The foot of a leg brace swings on this pivot, from 50 degrees toes down to 45 up, thousands of times a day. It must not loosen or turn in the link that holds it.

The link is 9.5 mm thick; take its middle as zero, outward positive.
- An 8 mm bore goes through it. On the outside is a recess 15.2 across and 1.2 deep. Nothing may stand out on that side.
- A slot from -2.1 to +2 holds the foot's stirrup. Its bronze bush has a bore of 7.96 after pressing.
- On the leg side, up to 4 mm may stand out.

The load is about 160 N across the pivot, from the knee's 60 N m peak over the shortest shank. Sweat, rain splashes and cleaning agents reach it. The clinic takes the foot off with ordinary hex keys. Quantity: 120 a year.

To keep the bolt from turning, I clamp it. It is a headed sleeve, tapped right through for an M5 x 6 button head screw, ISO 7380, of stainless steel A4, that comes from the leg side. The screw's head is 9.5 across, so that it spans the 8 mm bore, and stands out 2.75. Medium threadlocker, renewed whenever the foot has been off, keeps the screw from loosening. The bolt's overall length is 9.45, 0.05 less than the link is thick. So the screw's head bears on the link and pulls the bolt's head tight into the recess. Were the bolt longer than the link, the screw would tighten on the bolt alone. What counts is the shank: 8.25 from head to end, against 8.3 of link under the recess. A general tolerance of 0.1 either way could use up the 0.05 and leave the bolt free to turn. So each bolt's end is faced to suit its measured link, 0.03 to 0.07 short; no more, since the screw bends the slot's cheeks in by that much.

The shank is 7.93 across and turns freely in the 7.96 bush. The head, 15 across and 1.2 thick, fills the recess and ends flush. A hexagon socket for a 5 mm key, 3 deep, holds the bolt while the screw is tightened. Below it 6.45 mm of thread remain.

At 160 N the ring of metal round the thread, about 30 mm², sees some 5 MPa of shear, so strength decides nothing. Stainless steel 303 is easy to turn and broach, but its sulphur lets salty sweat and chlorine cleaners pit it sooner than 304 or 316, and a pitted shank would wear the bush. So the bolt must be made of 316, which is slower to turn and broach, but no hardship at 120 a year.

CAD program (build123d, mm):

```python
"""Ankle bolt."""

import math
from build123d import *

PIN_D = 8
LINK_T = 9.5
ANKLE_HEAD, ANKLE_SOCKET = (15, 1.2), (5, 3)  # the bolt's head, and the flats and depth of its hexagon socket
ANKLE_NIP = 0.05  # the bolt is this much shorter than the link is thick, so that its screw clamps it to the link


def chamfered(profile):
    """The corners of an outline; a third number chamfers that corner."""
    points = []
    for before, corner, after in zip([profile[-1], *profile], profile, [*profile[1:], profile[0]]):
        if len(corner) == 2:
            points.append(corner)
            continue
        for other in (before, after):
            share = corner[2] / math.dist(corner[:2], other[:2])
            points.append((corner[0] + (other[0] - corner[0]) * share, corner[1] + (other[1] - corner[1]) * share))
    return points


def outline(points, plane=Plane.XY):
    """A sketch through points; a third number rounds that corner."""
    with BuildSketch(plane) as sketch:
        with BuildLine():
            Polyline(*[p[:2] for p in points], close=True)
        make_face()
        for x, y, radius in [p for p in points if len(p) == 3 and p[2]]:
            fillet(sketch.vertices().sort_by_distance((x, y, 0))[0], radius)
    return sketch.sketch


def half_section(profile):
    """The sketch that a turned piece is revolved from: (radius, z) or (radius, z, chamfer)."""
    return outline(chamfered(profile), Plane.XZ)


ANKLE_BOLT_R = PIN_D / 2 - 0.035  # the bush closes by 0.04 as it is pressed in
ANKLE_BOLT_END, ANKLE_SOCKET_FLOOR = ANKLE_NIP - LINK_T / 2, LINK_T / 2 - ANKLE_SOCKET[1]
ANKLE_BOLT = [(2.5, ANKLE_BOLT_END), (ANKLE_BOLT_R, ANKLE_BOLT_END, 0.3), (ANKLE_BOLT_R, LINK_T / 2 - ANKLE_HEAD[1]), (ANKLE_HEAD[0] / 2, LINK_T / 2 - ANKLE_HEAD[1]), (ANKLE_HEAD[0] / 2, LINK_T / 2, 0.3), (2.5, LINK_T / 2)]

with BuildPart() as bolt:
    revolve(half_section(ANKLE_BOLT), Axis.Z)
    with BuildSketch(Plane.XY.offset(ANKLE_SOCKET_FLOOR)):  # for a 5 mm hexagon key, ISO 2936
        RegularPolygon(ANKLE_SOCKET[0] / 2 + 0.03, 6, major_radius=False)
    extrude(amount=ANKLE_SOCKET[1], mode=Mode.SUBTRACT)

result = bolt.part
```
